A drone's 30 L spray tank is filled by can or hose through its roof, many times a day. The opening needs a threaded neck.

- Datum: tank's flat roof, on the opening's axis; z up (mm).
- Tank: HDPE, wall 2.6, with a round hole of 118. The joint must be tight and permanent.
- Screw cap: thread M130 × 6, off in about two and a half turns. It is 29 deep inside, its first 11.5 are plain, and its rim must stay clear of the roof.
- Flat gasket in the cap: 112 to 130 across, 3 thick, squeezed by a fifth.
- Strainer basket: body 111 across, lip 115.2 across and 1.3 thick. It hangs in the neck and lifts out.
- Pesticides, sun, knocks from cans.
- 1000 a year.

A permanent joint to an HDPE tank means welding, so the neck is HDPE too. Being round, it can be spin-welded, which needs no filler or adhesive. At 1000 a year I turn it from thick-walled tube; a mould for a thread this size would cost more than it saves.

A 117.8 mm spigot centres it in the hole. The shoulder above is 130 mm across and 3 mm thick, which gives a weld land 6 mm wide.

The neck stands 33.5 mm high. With the gasket squeezed to 2.4 mm, the cap's rim then ends 7 mm above the roof. The thread takes up the top 15 mm, two and a half turns. Below it the neck is relieved to 121 mm, so that the threading tool can run out.

The bore is 112 mm. A recess of 116 mm, 1.5 mm deep, sinks the basket's lip 0.2 mm below the rim, so the gasket seals on the neck itself and not on the basket.

The part in build123d (millimetres):

```python
"""Filler neck."""

import math
from build123d import *

Z = Vector(0, 0, 1)
TANK_WALL = 2.6
SHOULDER_Z = 54
TANK_TOP = [(134, -112, SHOULDER_Z), (176, -58, SHOULDER_Z), (176, 211, SHOULDER_Z), (152, 229, SHOULDER_Z), (136, -112, 147), (178, -60, 119), (176, 195, 163), (152, 213, 163),
            (128, -85, 191), (74, 84, 216), (74, 146, 216), (36, 186, 216), (36, 42, 216)]
NECK_D = 130
NECK_BORE = 112
NECK_PILOT = 118
NECK_TOP = 249.5
NECK_FOOT = 3
STRAINER_SEAT = (116, 1.5)
TANK_ROOF = TANK_TOP[-1][2]
NECK_PITCH = 6
CAP_THREAD = 15
THREAD_RELIEF, THREAD_LEAD = 1.5, 0.4  # in pitches


def tan(degrees):
    return math.tan(math.radians(degrees))


def rod(at, along, d, length, draft=0):
    """A round bar from a point; with draft it narrows as it goes."""
    plane = Plane(origin=at, z_dir=along)
    return Solid.make_cone(d / 2, d / 2 - length * tan(draft), length, plane) if draft else Solid.make_cylinder(d / 2, length, plane)


def cut(*solids):
    add(list(solids), mode=Mode.SUBTRACT)


def fitting(d, pitch, bore, pilot, length, foot=0, seat=None):
    """A threaded fitting that is spin-welded into the tank's wall: its shoulder lies at z = 0."""
    root, lead = (d - THREAD_RELIEF * pitch) / 2, THREAD_LEAD * pitch
    shoulder = [(d / 2, 0), (d / 2, foot), (root, foot)] if foot else [(root, 0)]
    with BuildPart() as body:
        with BuildSketch(Plane.XZ):
            Polygon((bore / 2, -TANK_WALL), (pilot / 2 - 0.1, -TANK_WALL), (pilot / 2 - 0.1, 0), *shoulder, (root, length - CAP_THREAD), (d / 2, length - CAP_THREAD),
                    (d / 2, length - lead), (d / 2 - 1.6 * lead, length), (bore / 2, length), align=None)
        revolve(axis=Axis.Z)
        if seat:  # the basket's lip lies sunk, so that the gasket seals on the neck itself
            cut(rod((0, 0, length), -Z, *seat))
    return body.part


FILLER_NECK = (NECK_D, NECK_PITCH, NECK_BORE, NECK_PILOT, NECK_TOP - TANK_ROOF, NECK_FOOT, STRAINER_SEAT)

result = fitting(*FILLER_NECK)
```
